At each end of a vacuum pump's rotor, two pressed-in shaft seals keep bearing oil in and air out. A keeper must stop them from creeping out of their bore.

- Datum: the flat end of the bearing boss, 90 mm across, with a 62 mm bore.
- The outer seal's face lies 1 mm inside the boss. Its lip runs on a 42 mm sleeve, which turns at 1,460 rpm and passes through the keeper.
- A rotating hub, up to 65 mm in diameter, starts 2 mm outside the boss; at one end a fan's disc follows 3 mm farther out.
- The boss has three M4 threads, 120° apart on a 76 mm circle.
- At one end a housing with a 90 mm bore slides over the boss afterwards.
- Oil pressure reaches 0.7 bar.
- Two per pump, 800 a year.

Oil at 0.7 bar pushes on the ring between sleeve and bore with 0.07 x π/4 x (62² - 42²) = 114 N, or 38 N for each screw. A flat ring of sheet is enough for that.

There are only 2 mm between the boss and the turning hub. I use 1 mm steel DC01, which leaves 1 mm free. The ring is laser cut, tumbled and zinc plated, and needs no bending.

The 50 mm opening clears the sleeve by 4 mm all round and still covers the seal's outer 6 mm, so a seal that creeps is caught after 1 mm. The outside is 88 mm, just inside the boss, and the housing slides past it. Three 4.5 mm holes match the threads; on that circle the screw heads lie outside the hub. The fan's disc does pass over them, 4 mm above the ring, and the 4 mm head of an M4 cap screw would touch it. The screws must therefore be M4 x 8 button heads to ISO 7380, 2.2 mm high, which leaves 1.8 mm; they go in with thread locker, so that none backs out into the fan.

The model, in CadQuery:

```python
"""Seal keeper. Holds the shaft seals in their bore against the oil's pressure"""

from math import cos, radians, sin
import cadquery as cq

CLEAR = {3: 3.4, 4: 4.5, 5: 5.5, 6: 6.6, 8: 9, 10: 11, 12: 14.5}
KEEPER_DS, KEEPER_T, KEEPER_BOLT_R, KEEPER_ANGLES = (50, 88), 1, 38, (30, 150, 270)


def around(r, angle, z=0):
    """x and y at a radius and at an angle from the y axis; z shifts the centre along y."""
    return r * sin(radians(angle)), z + r * cos(radians(angle))


KEEPER_SCREWS = [around(KEEPER_BOLT_R, a) for a in KEEPER_ANGLES]

result = (
    cq.Workplane("XY")
    .circle(KEEPER_DS[1] / 2)
    .circle(KEEPER_DS[0] / 2)
    .pushPoints(KEEPER_SCREWS)
    .circle(CLEAR[4] / 2)
    .extrude(KEEPER_T)
)
```
